Carries all that brings two fibres together in a splicer; 3,000 a year. Datum: the splice; x along the fibre, y back, z up, mm. The other half is this one turned 180° about z.

- Deck: z-24, M2.5 screws at ±33,±29.
- Ball guide 7x40: centre x36, underside z-16, M2 at x21/x51.
- Carriage leg: x30–36, y9.4–12.6, down to z-26.5; the frame stops it after ±2.
- Feed motor: face x42.5, axis y20,z-21, spigot 6, M2 at y10/y30; return spring 4.5, seat x21.5.
- Flexure seat: x11.5,z-24, pegs 2 at y-21/y-7.5, M2 at y-25.5/y-30.
- Its spring's M2 screw: 11.5,8,z-18. Lead nut 5: 11.5,0.
- Idler M2: 19.99,-8.49. Its motor: 28.47,-16.97, spigot 6, M2 at x±10.
- Electrode seat: z-4, holes 2 at 11,18/18,18, M2 at 14.5,18.
- Microscope bush 12x20: axis through splice, 45° down-forward, 22–42 out; parallel M3x0.35 focus screw, 18.5 along x.
- Loads: 2.25 N fibre pull, 0.76 m fall.

So many seats must agree that I put them on one piece. Die-cast A380 aluminium gives the posts, lugs and slanted bosses almost free at this volume; milling them from solid would waste most of the block.

The plate is 3 mm thick and 112 mm long, with a window in the middle for the microscopes. The casting carries stock on the guide lands, flexure seats and electrode posts, which are then milled in one set-up, so the fibre line and the electrodes share one reference. Each guide lies against a milled shoulder 1 mm high. Two pegs, milled from the electrode post itself, locate each electrode seat. Peg and nut holes are drilled and reamed.

The slot for the carriage's leg is 10 mm long at the plate's top, and the leg is 6 mm, so its ends are the ±2 mm stops. Slots and window have 3° of draft to release from the die.

The part in FreeCAD (millimetres):

```python
"""Frame."""

import FreeCAD as App
import Part
from FreeCAD import Vector
from math import cos, radians, tan

PLATE_TOP, PLATE_LOW, CORE_DRAFT = -24, -27, 3
MOUNTS = [(x, y) for x in (-33, 33) for y in (-29, 29)]
STAGE_X = 36
FEED_TRAVEL = 2
GUIDE_Z = -16
RAIL_HOLES = (-15, 15)
RAIL_W = 7
FEED_Y, FEED_Z, FEED_WALL, SPRING_SEAT, ARM_X, MOTOR_HOLES = 20, -21, 42.5, 21.5, (-6, 0), (-10, 10)
ARM_SWEEP = (STAGE_X + ARM_X[0] - FEED_TRAVEL, STAGE_X + ARM_X[1] + FEED_TRAVEL)
FLEX_X = 11.5
FLEX_SCREWS = (-25.5, -30)
FLEX_SPRING_Y = 8
FLEX_BOSS_Z = -18
FLEX_PEGS = (-21, -7.5)
PEG_D = 2
PEG_H = 1.5
MODULE = 0.5
PINION = 12
WHEEL = 36
GEAR_STEP = MODULE * (PINION + WHEEL) / 2 * cos(radians(45))
IDLER, ALIGN_MOTOR = [(FLEX_X + i * GEAR_STEP, -i * GEAR_STEP) for i in (1, 2)]
IDLER_GATE = 3
SCOPE_BOSS = (30, 42)
FOCUS_X = 18.5
FOCUS_LUG = (32.5, 38.5)
SEAT_SCREW = (14.5, 18)
SEAT_PEGS = [(11, 18), (18, 18)]
SEAT_Z = -4

ORIGIN, X_AXIS, Z_AXIS = Vector(0, 0, 0), Vector(1, 0, 0), Vector(0, 0, 1)


def polygon(corners):
    """A flat face with the given (x, y, z) corners."""
    points = [Vector(*corner) for corner in corners]
    return Part.Face(Part.makePolygon(points + points[:1]))


def outline(x0, x1, y0, y1, z, r):
    """A level rectangular wire with its corners rounded to r."""
    if not r:
        return Part.makePolygon([Vector(x, y, z) for x, y in [(x0, y0), (x1, y0), (x1, y1), (x0, y1), (x0, y0)]])
    centres = [(x1 - r, y1 - r), (x0 + r, y1 - r), (x0 + r, y0 + r), (x1 - r, y0 + r)]
    arcs = [Part.makeCircle(r, Vector(x, y, z), Z_AXIS, 90 * i, 90 * i + 90) for i, (x, y) in enumerate(centres)]
    edges = []
    for arc, following in zip(arcs, arcs[1:] + arcs[:1]):
        edges += [arc, Part.makeLine(arc.Vertexes[-1].Point, following.Vertexes[0].Point)]
    return Part.Wire(edges)


def block(x0, x1, y0, y1, z0, z1, r=0, draft=0):
    """A box with its upright edges rounded to r, narrowing by draft from z0 to z1."""
    d = abs(z1 - z0) * tan(radians(draft))
    start = outline(x0, x1, y0, y1, z0, r)
    end = outline(x0 + d, x1 - d, y0 + d, y1 - d, z1, r - d if r else 0)
    return Part.makeLoft([start, end], True, True)


def spun(*profile):
    """A solid of revolution about z, from (radius, z) corners."""
    return polygon([(r, 0, z) for r, z in profile]).revolve(ORIGIN, Z_AXIS, 360)


def along_scope(d, p):
    """(y, z) at d down the front microscope's axis and p above it."""
    return (-(d + p) * cos(radians(45)), (p - d) * cos(radians(45)))


def paired(half):
    """The shape together with its copy half a turn about z."""
    return half.fuse(half.rotated(ORIGIN, Z_AXIS, 180))


SCOPE = (ORIGIN, X_AXIS, 135)  # turns z down the front microscope's axis
BLIND_TAPS, TAP_DEPTH, DRILL_DEPTH = [(*SEAT_SCREW, SEAT_Z), (FLEX_X, FLEX_SPRING_Y, FLEX_BOSS_Z)], 5, 6.5
THROUGH_TAPS = [(STAGE_X + x, 0, GUIDE_Z) for x in RAIL_HOLES] \
    + [(x, y, PLATE_TOP) for x, y in [IDLER] + [(FLEX_X, y) for y in FLEX_SCREWS] + [(ALIGN_MOTOR[0] + x, ALIGN_MOTOR[1]) for x in MOTOR_HOLES]]
NUT_D = 5
SPIGOT_D = 6.1
MOUNT_HOLE = 2.9
BUSH_D = 12
FRAME_BORES = [((FLEX_X, 0), NUT_D), (ALIGN_MOTOR, SPIGOT_D)] + [(m, MOUNT_HOLE) for m in MOUNTS[2:]] + [((FLEX_X, y), PEG_D) for y in FLEX_PEGS]


def electrode_post(top):
    x, y = SEAT_SCREW
    return block(x - 6, x + 6, y - 3, y + 3, PLATE_TOP, top, r=2.9, draft=1.5)


def frame_casting(stock=0):
    """The die casting, with stock on the faces that are milled: all that locates the fibre's line and the electrodes, in one set-up."""
    near, far = SCOPE_BOSS
    edge, top, flare = 34.4, PLATE_TOP, (PLATE_TOP - PLATE_LOW) * tan(radians(CORE_DRAFT))

    plate = [(0, -edge), (40, -edge), (56, -14), (56, 6.6), (FEED_WALL - 0.2, 6.6), (FEED_WALL - 0.2, edge), (0, edge)]
    half = polygon([(x, y, PLATE_LOW) for x, y in plate]).extrude(Vector(0, 0, top - PLATE_LOW))
    half = half.cut(block(-6.8, 6.8, -22, 22, top, PLATE_LOW, draft=CORE_DRAFT))
    half = half.cut(
        block(ARM_SWEEP[0] - flare, ARM_SWEEP[1] + flare, 8.6 - flare, 13.4 + flare, PLATE_LOW, top, draft=CORE_DRAFT)
    )  # its ends stop the carriage
    groove = spun((IDLER_GATE - 1.1, 0), (IDLER_GATE + 1.1, 0), (IDLER_GATE + 1, 0.6), (IDLER_GATE - 1, 0.6))
    half = half.cut(groove.translated(Vector(*IDLER, PLATE_LOW)))  # the stub of the idler's gate runs free in it
    half = half.fuse(block(15.6, 56, -6.2, 6.2, top, GUIDE_Z + 1, r=1, draft=2))
    half = half.cut(block(0, 60, stock - RAIL_W / 2, 7, GUIDE_Z + stock, 0))  # the rail lies against this shoulder
    half = half.cut(block(18.6, 53.5, -3.4, 3.4, PLATE_LOW, GUIDE_Z - 4, r=2, draft=3))
    wall = block(FEED_WALL - 3.6, FEED_WALL + 0.6, 4.5, 33, top, FEED_Z + 5, draft=1.5)
    half = half.fuse(wall.cut(block(FEED_WALL + 2 * stock, 60, 6.25, 40, top, 0, r=1.5)))
    half = half.fuse(
        block(SPRING_SEAT - 3, SPRING_SEAT + 0.1, FEED_Y - 3.5, FEED_Y + 3.5, top, FEED_Z + 3.2, r=0.8, draft=2)
    )
    half = half.fuse(electrode_post(SEAT_Z + stock))
    for x, y in SEAT_PEGS:
        half = half.fuse(Part.makeCylinder(PEG_D / 2 + stock, PEG_H, Vector(x, y, SEAT_Z)))
    if stock:
        half = half.fuse(block(FLEX_X - 3, FLEX_X + 3, -33, FLEX_PEGS[1] + 2, top, top + stock))
    boss_h = FLEX_BOSS_Z - top
    half = half.fuse(
        Part.makeCone(5.4 / 2, 5.4 / 2 - boss_h * tan(radians(2)), boss_h, Vector(FLEX_X, FLEX_SPRING_Y, top))
    )

    # The focus screw's nut, and room behind it for the spring
    notch_side = [(-35, top), (-30, top), along_scope(FOCUS_LUG[1], 4), along_scope(FOCUS_LUG[1], -4), (-35, -30)]
    notch = polygon([(FOCUS_X - 4, y, z) for y, z in notch_side]).extrude(Vector(8, 0, 0))
    notch = notch.common(
        block(FOCUS_X - 3.2 - flare, FOCUS_X + 3.2 + flare, -36 - flare, -20 + flare, PLATE_LOW, top, draft=CORE_DRAFT)
    )
    half = half.cut(notch)
    lug_front = [(-3, -19), (-3.2, top), (-3.2, PLATE_LOW), (-3, -31), (3, -31), (3.2, PLATE_LOW), (3.2, top), (3, -19)]
    lug_outline = polygon([(FOCUS_X + x, 0, z) for x, z in lug_front]).extrude(Vector(0, -40, 0))
    lug = Part.makeBox(8, 8, FOCUS_LUG[1] - FOCUS_LUG[0], Vector(FOCUS_X - 4, -4, FOCUS_LUG[0]))
    half = half.fuse(lug.rotated(*SCOPE).common(lug_outline))

    seat_front = [(7.6, -36), (8, PLATE_LOW), (8, top), (7.6, -14), (-7.6, -14), (-8, top), (-8, PLATE_LOW), (-7.6, -36)]
    seat_outline = polygon([(x, 0, z) for x, z in seat_front]).extrude(Vector(0, -40, 0))
    seat = Part.makeBox(18, 16, far - near, Vector(-9, -8, near))
    seat = seat.makeFillet(0.8, [e for e in seat.Edges if e.BoundBox.XLength > 1])
    seat = seat.rotated(*SCOPE).common(seat_outline)
    beyond = Part.makeBox(120, 40, 9, Vector(-60, -20, far)).rotated(*SCOPE)
    return paired(half).fuse(paired(seat)).cut(paired(beyond))


holes = []
for x, y, z in THROUGH_TAPS:
    holes.append(Part.makeCylinder(1, z - PLATE_LOW, Vector(x, y, PLATE_LOW)))
tap = spun((0, 0), (1, 0), (1, -TAP_DEPTH), (0.8, -TAP_DEPTH), (0.8, 0.3 - DRILL_DEPTH), (0, -DRILL_DEPTH))
for place in BLIND_TAPS:
    holes.append(tap.translated(Vector(*place)))
for at, d in FRAME_BORES:
    holes.append(Part.makeCylinder(d / 2, PLATE_TOP - PLATE_LOW, Vector(*at, PLATE_LOW)))
feed_face = Vector(FEED_WALL - 4.5, FEED_Y, FEED_Z)
holes.append(Part.makeCylinder(SPIGOT_D / 2, 4.5, feed_face, X_AXIS))
for y in MOTOR_HOLES:
    holes.append(Part.makeCylinder(1, 4.5, feed_face + Vector(0, y, 0), X_AXIS))
holes.append(Part.makeCylinder(BUSH_D / 2, 20, Vector(0, 0, 25)).rotated(*SCOPE))
holes.append(Part.makeCylinder(1.5, 15, Vector(FOCUS_X, 0, 30)).rotated(*SCOPE))

result = frame_casting().cut(paired(holes[0].multiFuse(holes[1:]))).removeSplitter()
Part.show(result)
```
